Two steel spur gears stand 84 mm apart and must be linked so that they turn the same way. Both have module 2, 20° pressure angle and teeth from z 0 to z 16: a motor pinion of 18 teeth and a steering gear of 30. Design the gear between them.

It runs on a bought needle bearing, 16 mm bore, 22 outside and 16 long, on a fixed pin. You may place the pin beside the line between the two gears. A thrust washer 30 mm across supports it at z 0, and a cover with a boss of the same width holds it down at z 16.5.

The steering gear must hold 100 N m and be driven with up to 90 N m, both ways, over less than half a turn. Grease lubricates it. 100 a year.

At 100 N m the steering gear's 30 mm pitch radius puts 3.3 kN on a tooth. The robot steers both ways, so the teeth in use are loaded on either flank in turn and bend both ways.

The smallest gear that bridges the gap has 18 teeth, but its root would stand only 4.5 mm outside the bearing. I take 26. That leaves 12.5 mm of rim, and the pin moves off the line, 56 mm from the steering gear and 44 from the pinion.

The teeth are 16 mm wide, like their mates. Bending comes to about 3,330 / (16 × 2 × 0.35) = 300 MPa, reversing, which asks for a hard skin on a tough core: 16MnCr5, turned, hobbed and case-hardened.

The bore is ground to 21.98 mm after hardening, so that the bearing's thin cup sits tight and round. A 0.5 mm chamfer at the top leads it in.

The part in CadQuery (millimetres):

```python
"""Idler gear, about its own axis; the brief's z 0 lies at z = 259 here."""

import math
import cadquery as cq

LEAD = 0.5
STEER_MODULE = 2
IDLER_TEETH = 26
STEER_Z = (259, 275)
NEEDLES = (22, 16)
MODULE = 1
BACKLASH = 0.06


def polar(r, angle):
    return r * math.cos(math.radians(angle)), r * math.sin(math.radians(angle))


def flank(teeth, r, thick, module=MODULE):
    """Half the angle of an involute tooth (20 degrees) at radius r."""
    pitch_r, involute = module * teeth / 2, lambda a: math.tan(a) - a
    base = pitch_r * math.cos(math.radians(20))
    return math.degrees(thick / 2 / pitch_r + involute(math.radians(20)) - involute(math.acos(min(base / r, 1))))


def tip_r(teeth):
    return STEER_MODULE * (teeth + 2) / 2


def steering_teeth(teeth):
    """With so few teeth the flanks run on radially inside the base circle."""
    pitch_r, step, thick = STEER_MODULE * teeth / 2, 360 / teeth, math.pi * STEER_MODULE / 2 - BACKLASH
    base = pitch_r * math.cos(math.radians(20))
    radii = (pitch_r - 1.25 * STEER_MODULE, base, (2 * base + pitch_r) / 3, pitch_r, pitch_r + STEER_MODULE / 2, tip_r(teeth))
    outline = cq.Workplane("XY", origin=(0, 0, STEER_Z[0]))
    for n in range(teeth):
        rise, fall = ([polar(r, n * step + s * flank(teeth, r, thick, STEER_MODULE)) for r in radii] for s in (-1, 1))
        outline = outline.lineTo(*rise[0]) if n else outline.moveTo(*rise[0])
        outline = (
            outline.lineTo(*rise[1])
            .threePointArc(rise[2], rise[3])
            .threePointArc(rise[4], rise[5])
            .lineTo(*fall[5])
            .threePointArc(fall[4], fall[3])
            .threePointArc(fall[2], fall[1])
            .lineTo(*fall[0])
        )
    return outline.close()


STEER_W = STEER_Z[1] - STEER_Z[0]
NEEDLE_SEAT = NEEDLES[0] - 0.02


def make_idler_gear():
    return (
        steering_teeth(IDLER_TEETH)
        .extrude(STEER_W)
        .faces(">Z")
        .workplane(origin=(0, 0, STEER_Z[1]))
        .cskHole(NEEDLE_SEAT, NEEDLE_SEAT + 2 * LEAD, 90)
    )


result = make_idler_gear()
```
